Inside the round base of an industrial arm, a servo motor hangs upright beside the central cable way and drives a belt above it. Design its mount.

Datum: the base's axis, x toward the motor.

- Two posts point down at x = 44, y = ±52 mm, with M6 threads.
- Motor axis at x = 54.3 mm, its flange face 4 mm below the posts' ends. Flange 60 mm square, 50 mm pilot, four M5 threads on 70 mm, set at 45°.
- The belt must be tensioned by moving the motor 1.5 mm either way along x.
- The base's inner wall is at 94 mm radius; a 34 mm cable way stands on the axis.
- Shaft pull up to 330 N; motor mass 1.7 kg.
- Everything is fitted from below. 1,200 a year.

The 4 mm between posts and motor flange suits one flat plate. I laser-cut it from S235 and zinc plate it; it needs no bend or thread.

The posts stand wider apart than the motor, so the plate is 122 mm wide at the posts and tapers to 62 mm beyond the motor. The taper follows the round wall: with the motor moved fully out, the front corners still clear it by about 2 mm. The straight inner edge lies at x = 23.3 mm and keeps about 5 mm from the cable way when moved fully in.

A 50.3 mm hole locates the motor's pilot, with four 5.5 mm holes round it. The two M6 slots run along x and give ±1.5 mm. Their grip is ample: two screws at about 8 kN and a friction of 0.15 hold 2.4 kN, against 330 N of belt pull.

The model, in OpenSCAD:

```openscad
// J1 motor plate.

$fn = 96;

CLEAR_5 = 5.5;
CLEAR_6 = 6.6;
SERVO_60_FRAME = 60;
SERVO_60_PILOT = 50;
SERVO_60_PCD = 70;
J1_MOTOR_X = 54.3;
J1_PLATE = 4;
J1_POSTS = [[44, 52], [44, -52]];
SLOT_PLAY = 1.5;
CORNER_R = 4;
eps = 0.01;

x = J1_POSTS[0][0];
y = J1_POSTS[0][1];
half = SERVO_60_FRAME / 2 + 1;

module blank() {
    offset(r = CORNER_R) offset(delta = -CORNER_R)
        polygon([
            [J1_MOTOR_X + half, half],
            [x + 11, y + 9],
            [J1_MOTOR_X - half, y + 9],
            [J1_MOTOR_X - half, -y - 9],
            [x + 11, -y - 9],
            [J1_MOTOR_X + half, -half]
        ]);
}

module slot(d) {
    hull()
        for (u = [-SLOT_PLAY, SLOT_PLAY])
            translate([u, 0]) circle(d = d);
}

module motor_holes() {
    circle(d = SERVO_60_PILOT + 0.3);
    for (angle = [45 : 90 : 315])
        rotate(angle) translate([SERVO_60_PCD / 2, 0]) circle(d = CLEAR_5);
}

linear_extrude(height = J1_PLATE)
    difference() {
        blank();
        translate([J1_MOTOR_X, 0]) motor_holes();
        for (p = J1_POSTS)
            translate(p) slot(CLEAR_6);
    }
```
